Behind a scrubber's brush trails a curved squeegee, and this piece joins it to its lifting links. Measure from the vertical swing axis ahead of it and from the top face of the squeegee's flat plate.

The plate has two M6 threads for hand knobs, 303 mm from the axis and 50° either side of straight back. Two upright ears, 5 thick and 32 wide, will be welded on top of this part, centred at ±67.5 mm, 212 behind the axis, with their feet 93 above the plate. The lifting links, 6 thick, run 1.2 outside the ears; the lower pair passes 3 above this part, and at full lift tilts down toward its front edge. A suction elbow stands on the plate 296 behind the axis, on the middle line, and rises 54 mm.

When the squeegee snags in forward travel it must pull free to the rear at about 400 N, without tools or damage, and clip back by hand. Wet, dirty surroundings. One per machine, 400 machines yearly.

The load starts at two ears near the middle and ends at two knobs far out and 93 mm lower. I cut one flat blank from 5 mm S235 by laser and fold each end twice, so a single piece forms the cross strip, two legs and two feet. The ears are welded on before coating, along their inner faces only, since a bead outside would foul the links.

The strip is 38 mm wide under the 32 mm ears. A straight front edge would clear the lower links by only 0.3 mm at full lift, which tolerances and coating can use up. So that edge has a notch under each link, 9 wide and 6 deep, centred at ±74.5 mm, and the gap is about 1.2 mm. The legs are 60 mm wide and stand square to the 50° lines, so the feet lie flat on the plate under the knobs. The space between the legs leaves the elbow free.

Each foot has a 6.6 mm slot that is open to the rear. The knobs hold by friction alone, so a snagged squeegee slides out with its knobs, and goes back the same way. With two knobs, two rubbing faces at each and a friction of 0.2, 400 N asks for a clamp of 500 N, or about 1 N m on each knob. A hand easily gives a plain knob 2 N m, and the squeegee would then hold to about 800 N. So I ask the squeegee's designer for torque-limiting M6 knobs, 40 mm across with an 18 mm face, that slip at 1 N m, and at 1.2 N m at most. The squeegee then lets go at about 400 N, or about 480 N with the tightest knobs.

The arms narrow to about 25 mm just before the legs. That is the weakest place, and the 400 N release has to be proved there by a pull test. 200 N at each foot, 88 mm below the arm, twists and bends it to about 165 N/mm², so S235 yields there at about 570 N. That is less than plain hand-tight knobs could hold, but more than the 480 N of the tightest slipping ones. At the notches, where 32 mm of the strip is left, the same load gives about 130 N/mm².

The model, in build123d:

```python
"""Squeegee yoke.

x runs to the left and y to the rear, both from the swing axis; z runs up from the floor, and the top face of the squeegee's plate lies at z = 74.
"""

import functools
import math
from build123d import *

YOKE_Z, YOKE_T, YOKE_R, YOKE_ANGLE, KNOB_R, YOKE_LEG = 167, 5, 274, 50, 303, 60
PLATE_OUT = 321
PLATE_LOW = 68
PLATE_T = 6
NOTCH = [(79, 194), (79, 200, 2), (70, 200, 2), (70, 194)]  # in the front edge, under each lower lifting link, which tilts down toward it at full lift
ADD = Mode.ADD
CUT = Mode.SUBTRACT
PX = (1, 0, 0)
PY = (0, 1, 0)
PZ = (0, 0, 1)
PLANES = {"x": Plane.YZ, "y": Plane.XZ, "z": Plane.XY}
WAYS = {"x": Vector(PX), "y": Vector(PY), "z": Vector(PZ)}
SIDES = (1, -1)


def sin(degrees):
    return math.sin(math.radians(degrees))


def cos(degrees):
    return math.cos(math.radians(degrees))


def polar(r, degrees):
    """A place r from the origin, turned from the rear toward the left."""
    return r * sin(degrees), r * cos(degrees)


def mirrored(points):
    """A half outline and its mirror image about u = 0."""
    return [*points, *((-p[0], *p[1:]) for p in reversed(points) if p[0])]


def rectangle(u0, u1, v0, v1, r=0):
    return [(u0, v0, r), (u1, v0, r), (u1, v1, r), (u0, v1, r)]


def corners(points):
    """For each corner of a closed outline: where its rounding starts, its middle, and where it ends."""
    out = []
    for before, here, after in zip([points[-1], *points], points, [*points[1:], points[0]]):
        p, r = Vector(here[:2]), here[2] if len(here) > 2 else 0
        a, b = (Vector(before[:2]) - p).normalized(), (Vector(after[:2]) - p).normalized()
        half = math.acos(max(-1, min(1, a.dot(b)))) / 2
        run = r / math.tan(half) if r > 0 else 0
        out.append((p + a * run, p + (a + b).normalized() * (r / math.sin(half) - r), p + b * run) if run > 1e-6 else (p, p, p))
    return out


def wire(bends):
    edges = []
    for (a, m, b), (c, _, _) in zip(bends, [*bends[1:], bends[0]]):
        edges += [Edge.make_three_point_arc(a, m, b)] if (a - b).length > 1e-6 else []
        edges += [Edge.make_line(b, c)] if (b - c).length > 1e-6 else []
    return Wire(edges)


def outline(points):
    return Face(wire(corners(points)))


def shifted(points, d, closed=False):
    """The line through the points, moved d to its left; the roundings keep their centres."""
    out, n = [], len(points)
    for k, here in enumerate(points):
        p, r = Vector(here[:2]), here[2] if len(here) > 2 else 0
        a = (p - Vector(points[k - 1][:2])).normalized() if k or closed else None
        b = (Vector(points[(k + 1) % n][:2]) - p).normalized() if k < n - 1 or closed else a
        a = a or b
        q = p + Vector(-a.Y - b.Y, a.X + b.X) * (d / (1 + a.dot(b)))
        turn = a.cross(b).Z
        out.append((q.X, q.Y, max(r - math.copysign(1, turn) * d, 0) if abs(turn) > 1e-9 else 0))
    return out


def strip(path, t):
    """The section of bent sheet: one face follows the path, and the metal lies t to its left."""
    return [*path, *reversed(shifted(path, t))]


def slab(points, axis, start, end):
    """An outline (y, z), (x, z) or (x, y), drawn out along x, y or z."""
    face = PLANES[axis] * (points if isinstance(points, Face) else outline(points))
    return Solid.extrude(Pos(WAYS[axis] * start) * face, WAYS[axis] * (end - start))


def prism(points, axis, start, end, mode=ADD):
    """Extrudes an outline in the part being built."""
    face = PLANES[axis] * (points if isinstance(points, Face) else outline(points))
    extrude(Pos(WAYS[axis] * start) * face, end - start, dir=WAYS[axis], mode=mode)


def slots(d, places, start, end, depth):
    """Slots along y, from start to end about each place, through a plate that lies depth above it."""
    add([Pos(place.position) * slab(rectangle(-d / 2, d / 2, start - d / 2, end + d / 2, d / 2 - 0.01), "z", 0, depth) for place in places], mode=CUT)


def lifted(places, by):
    return [place * Pos(0, 0, by) for place in places]


def piece(make):
    """Each piece is built once, however many copies it has."""
    return functools.cache(make)


PLATE_TOP = PLATE_LOW + PLATE_T
KNOBS = [Pos(*polar(KNOB_R, s * YOKE_ANGLE), PLATE_TOP + YOKE_T) for s in SIDES]


def bend(t):
    """The outside radius of a brake bend in sheet of thickness t."""
    return t + (t if t < 6 else 1.25 * t)


@piece
def make_squeegee_yoke():
    """The knobs clamp its feet in slots that are open to the rear: a squeegee that snags pulls out of them, at about 400 N, since the knobs slip at about 1 N m."""
    t, r, half = YOKE_T, bend(YOKE_T), YOKE_LEG / 2
    out = YOKE_R + t
    root = [(Rot(0, 0, -YOKE_ANGLE) * Pos(side * half, out - r - 14, 0)).position for side in SIDES]
    with BuildPart() as p:
        prism(mirrored([(120, 232, 30), (root[1].X, root[1].Y), (root[0].X, root[0].Y), (100, 194, 60), *NOTCH]), "z", YOKE_Z - t, YOKE_Z)
        for s in SIDES:
            add(Rot(0, 0, -s * YOKE_ANGLE) * slab(strip([(PLATE_OUT, PLATE_TOP + t), (out, PLATE_TOP + t, t), (out, YOKE_Z, r), (out - r - 14, YOKE_Z)], t), "x", -half, half))
        slots(6.6, lifted(KNOBS, -t), 0, 50, t)
    return p.part


result = make_squeegee_yoke()
```
